Along each side of a mobile robot's frame, two solid 30 mm square posts stand 611 mm apart between centres and must be tied together at the top, where a loose plastic hood rests at 349 mm above the floor. When the robot brakes, its payload pushes each side lengthwise with about 120 N. On the left side a connector plate is screwed to the member's inner face with two M4 screws, 112 and 156 mm ahead of the middle and 15 mm below the hood's seat; the frame is welded and then oven coated, and takes 2,000 of these members a year.

The gap between the posts is 611 - 30 = 581 mm, so that is the sawn length, with square ends for a plain butt weld. I choose 30 x 30 x 2 mm mild steel box tube. It matches the posts' width, so the faces line up, and its flat top is the hood's seat.

Strength doesn't decide the section: 120 N along 217 mm² of steel is about 0.6 MPa. The 2 mm wall suits welding and grips a blind rivet nut, which is needed because nobody can reach inside a closed tube.

Two 6 mm holes in one wall take the M4 rivet nuts on the left. The right side uses the same piece turned round, and there the open holes vent the tube during welding and in the coating oven. One part number then covers both sides.

The part in CadQuery (millimetres):

```python
"""Side tube, drawn along Z about its middle. As it lies on the left side, -Z is forward, +Y inward and -X up."""

import cadquery as cq

POST_X = 305.5
TUBE = 30
TUBE_WALL = 2
TUBE_R = 3
SOCKET_PLATE_X = -134
NUT_HOLE = 6
SOCKET_SCREWS = (-22, 22)


def square_bar(size, length, r):
    return cq.Workplane("XY").box(size, size, length).edges("|Z").fillet(r)


def top_tube(pitch, plate_at):
    """The holes take the rivet nuts of a connector plate, or vent the tube."""
    length = pitch - TUBE
    bore = square_bar(TUBE - 2 * TUBE_WALL, length, TUBE_R - TUBE_WALL)
    holes = (
        cq.Workplane("XZ")
        .pushPoints([(0, plate_at + d) for d in SOCKET_SCREWS])
        .circle(NUT_HOLE / 2)
        .extrude(-TUBE)
    )
    return square_bar(TUBE, length, TUBE_R).cut(bore).cut(holes)


result = top_tube(2 * POST_X, SOCKET_PLATE_X)
```
